This is the floor of a small indoor robot car, and it ties four gearmotors to the deck above. Measure from its centre, x along the car. Eight upright motor tabs, 12.5 mm wide along x and 3 mm thick, pass through it at x = ±38, y = ±26.7 and ±48.5. Six posts with M3 studs stand at (±99, ±49.5) and (0, ±54.5); the front pair presses down with up to 3 N. Tyres of 66 mm diameter turn at x = ±58, with their inner faces at y = ±52.3 and their axes 14.5 mm above the deck's underside. Speed discs of 26 mm may be added on those axes at y = ±21.5, and distance sensors at either end. The motor leads must be tied down near the middle. We need 500 a year.

The tyres set the outline. A waist 97 mm wide clears their inner faces by 3.8 mm. Between the wheels the deck widens to 146 mm over a length of 37 mm, which gives the middle posts their footing. The ends widen again from x = 94, about 5 mm beyond the tyres at deck height.

It is laser-cut from 3 mm cast acrylic, so the many openings need no tooling. Tab slots are 12.8 × 3.3 mm. The outer row lies on the waist's edge, so those slots become open notches 1.65 mm deep.

The weakest section under the front posts is at the front tabs, where about 80 mm of width remains: 3 N × 61 mm over 120 mm³ is 1.5 MPa, which acrylic bears for good.

Cross-shaped openings let the speed discs dip into the deck. Both ends carry the same sensor slots. Two slots at x = −18.5 take a cable tie for the leads.

CAD program (FreeCAD, mm):

```python
"""Lower deck."""

import FreeCAD as App
import Part
from FreeCAD import Vector

T = 3.0  # cast acrylic
FIT = 0.3  # play of a tab in its slot: the sheet varies by 0.24
CLEAR = 3.3
BOX_W = 18.8
MOUNT_X = 20.0
AXLE_X = 58.0
MOTOR_Y = 37.6
DECK_NOSE, DECK_HALF_W, WAIST, WING_X, BUMPER_X, BUMPER_KNEE = 128.0, 73.0, 48.5, 18.5, 94.0, (121.0, 44.0)
STANDOFFS = [(x, side * y) for x, y in ((-99.0, 49.5), (0.0, 54.5), (99.0, 49.5)) for side in (-1, 1)]
DECK_HOLES, MIDDLE_HOLES = [(-7.5, 68.5), (7.5, 68.5), (13.0, 43.5), (-37.0, 41.5)], [(-26.0, 0), (4.0, 0)]  # for the user's boards
WING_SLOT, STRAP_SLOT, STRAP_SLOT_W = (0, 47.5), (-18.5, 15.0), 3.5
END_HOLE_X, END_HOLE_D, CORNER_HOLE, ENCODER_Y = 99.0, 19.0, (85.5, 43.5), 21.5  # from here on, of the rear end
EDGE_HOLES, LADDER_X, LADDER_Y, LADDER_PITCH = [(124.7, 7.0), (117.0, 45.5), (109.8, 57.3)], 94.3, 16.0, 8.0
SENSOR_SLOT_X, SENSOR_SLOT_L, SLANT_MIDDLE, SLANT_END = 117.0, 64.0, (108.0, 49.0), (115.7, 36.5)
TAB_W = 12.5
TAB_X = AXLE_X - MOUNT_X


def both_sides(*spots):
    return [(x, side * y) for x, y in spots for side in (-1, 1)]


def holes(d, *spots):
    return [Part.makeCylinder(d / 2, T, Vector(x, y, 0)) for x, y in spots]


def windows(length, width, *spots):
    return [Part.makeBox(length, width, T, Vector(x - length / 2, y - width / 2, 0)) for x, y in spots]


def extruded(curves):
    return Part.Face(Part.Wire([c.toShape() for c in curves])).extrude(Vector(0, 0, T))


def slot(middle, end, width):
    """A round-ended slot, from its middle and the centre of one of its ends."""
    b = Vector(end[0], end[1], 0)
    a = Vector(middle[0], middle[1], 0) * 2 - b
    along = (b - a).normalize() * (width / 2)
    across = Vector(-along.y, along.x, 0)
    return extruded([
        Part.LineSegment(a - across, b - across),
        Part.Arc(b - across, b + along, b + across),
        Part.LineSegment(b + across, a + across),
        Part.Arc(a + across, a - along, a - across),
    ])


def bumper():
    knee = Vector(BUMPER_KNEE[0], BUMPER_KNEE[1], 0)
    corner = Vector(BUMPER_X, DECK_HALF_W, 0)
    low_knee = Vector(knee.x, -knee.y, 0)
    low_corner = Vector(corner.x, -corner.y, 0)
    nose = Part.Arc(low_knee, Vector(DECK_NOSE, 0, 0), knee)

    # the arc from knee to corner leaves the nose tangentially
    radial = knee - nose.toShape().Curve.Center
    tangent = Vector(-radial.y, radial.x, 0).normalize()
    length = (corner - knee).Length
    chord = (corner - knee).normalize()
    middle = knee + (tangent + chord) * (length / 2 / (1 + tangent.dot(chord)))

    return extruded([
        nose,
        Part.Arc(knee, middle, corner),
        Part.LineSegment(corner, low_corner),
        Part.Arc(low_corner, Vector(middle.x, -middle.y, 0), low_knee),
    ])


def deck(sensor_ends):
    """What both decks share; the ends named (0 rear, 180 front) have slots and holes for sensors and encoder discs."""
    end = bumper()
    plate = end.multiFuse([
        end.mirror(Vector(0, 0, 0), Vector(1, 0, 0)),
        *windows(2 * BUMPER_X, 2 * WAIST, (0, 0)),
        *windows(2 * WING_X, 2 * DECK_HALF_W, (0, 0)),
    ]).removeSplitter()

    cuts = []
    for y in (MOTOR_Y - (BOX_W + T) / 2, MOTOR_Y + (BOX_W + T) / 2):
        cuts += windows(TAB_W + FIT, T + FIT, *both_sides((-TAB_X, y), (TAB_X, y)))
    cuts += holes(CLEAR, *STANDOFFS, *both_sides(*DECK_HOLES), *MIDDLE_HOLES)
    cuts += windows(14.5, 3.8, *both_sides(WING_SLOT))
    cuts += windows(9, STRAP_SLOT_W, *both_sides(STRAP_SLOT))

    openings = holes(END_HOLE_D, (END_HOLE_X, 0))
    openings += holes(CLEAR, (AXLE_X, 0), *both_sides(CORNER_HOLE))
    openings += holes(3.0, *both_sides(*EDGE_HOLES))
    openings += windows(8, 4.2, *both_sides(*((LADDER_X, LADDER_Y + k * LADDER_PITCH) for k in range(3))))
    openings += windows(20.4, 5.4, *both_sides((AXLE_X, ENCODER_Y)))
    openings += windows(7, 13.4, *both_sides((AXLE_X, ENCODER_Y)))
    openings.append(slot((SENSOR_SLOT_X, 0), (SENSOR_SLOT_X, (SENSOR_SLOT_L - CLEAR) / 2), CLEAR))
    for middle, end in zip(both_sides(SLANT_MIDDLE), both_sides(SLANT_END)):
        openings.append(slot(middle, end, CLEAR))
    for turn in sensor_ends:
        cuts += [o.rotated(Vector(0, 0, 0), Vector(0, 0, 1), turn) for o in openings]

    return plate.cut(cuts).removeSplitter()


result = deck(sensor_ends=(0, 180))
Part.show(result)
```
